We need the pin that joins a folding handle to the tang of a scissor blade. There are two in each pair of scissors, so 200,000 a year.

The stack is an ear of 0.8 mm, the 1.5 mm tang and another 0.8 mm ear, all with 2.0 mm holes. The ears have a radius of 3.4 mm and start 0.1 mm clear of the tang on each side, 3.3 mm over the outside. The pin must pull them in to 3.2 mm and hold them there, because their rims gripping the tang give the hinge its friction. Aim for 60 N mm on every hinge, even though the pressed ears vary.

A hard squeeze puts 420 N across the pin, shared by both ears. One end is on show and gets rubbed by fingers. Neither end may stand more than 2.95 mm from the middle of the tang, as the scissors are 5.9 mm thick. Sweat and damp are normal.

The varying ears decide how this pin is fastened: it's a rivet whose tail is formed until the hinge turns at 60 N mm, whatever length that gives. Its nominal grip is 3.2 mm.

It is cold-headed from 304 wire, soft enough to form twice and safe in sweat. The shank is 1.95 mm as set, which leaves 0.05 mm of play in the three holes. With both ears sharing the load, 420 N on two sections of 3.0 mm² is 70 MPa, which is comfortable.

The end on show is a dome 3.0 mm across and 1.0 mm high, smooth under a finger and made in one blow. The tail is a flat 3.2 mm disc, 0.5 mm high. Both overlap the holes by at least 0.5 mm all round to hold the ears in. The dome reaches 2.6 mm from the middle of the tang, inside the 2.95 mm allowed.

CAD program (OpenSCAD, mm):

```openscad
// Hinge rivet.

$fn = 96;

BLADE_T = 1.5; // strip
HOLE_D = 2.0; // all rivet holes
SHEET_T = 0.8; // strip
EAR_R = 3.4;
EAR_PLAY = 0.1; // as pressed, each ear clears the tang by this
EAR_Z = BLADE_T / 2 + EAR_PLAY + SHEET_T; // outer face of the ears, as pressed
// the rivet bends each ear in, on a line through this point (x, y from the rivet), at this angle to the handle's length
NECK = [-0.2, -5.7];
BEND_ANGLE = 21;
EAR_ARM = -(NECK[0] * cos(BEND_ANGLE) + NECK[1] * sin(BEND_ANGLE)); // from that line to the rivet
EAR_PINCH = 0.03; // each ear's rim then springs on the tang with 65 N, and is drawn into it
EAR_SLOPE = (EAR_PLAY + EAR_PINCH) / (EAR_ARM + EAR_R);
SHANK_D = HOLE_D - 0.05;
DOME_D = 3.0;
DOME_H = 1.0;
TAIL_D = 3.2;
TAIL_H = 0.5;
HEAD_EDGE_R = 0.25;
HINGE_SEAT = EAR_Z - EAR_ARM * EAR_SLOPE;

top = HINGE_SEAT + DOME_H;
bottom = -HINGE_SEAT - TAIL_H;

dome_r = (pow(DOME_D / 2, 2) + pow(DOME_H, 2)) / (2 * DOME_H);
dome_angle = asin(DOME_D / 2 / dome_r);

arc_steps = $fn / 4;

// points of an arc about c, from angle a0 to a1
function arc(c, r, a0, a1) = [
    for (i = [0 : arc_steps])
        let (a = a0 + (a1 - a0) * i / arc_steps)
        c + r * [cos(a), sin(a)]
];

// same, up to the axis, with angles measured from it
function dome_arc() = [
    for (i = [0 : arc_steps])
        let (a = dome_angle * (1 - i / arc_steps))
        [dome_r * sin(a), top - dome_r * (1 - cos(a))]
];

rotate_extrude()
    polygon(concat(
        [[0, bottom]],
        arc([TAIL_D / 2 - HEAD_EDGE_R, bottom + HEAD_EDGE_R], HEAD_EDGE_R, -90, 0),
        [
            [TAIL_D / 2, -HINGE_SEAT],
            [SHANK_D / 2, -HINGE_SEAT],
            [SHANK_D / 2, HINGE_SEAT]
        ],
        dome_arc()
    ));
```
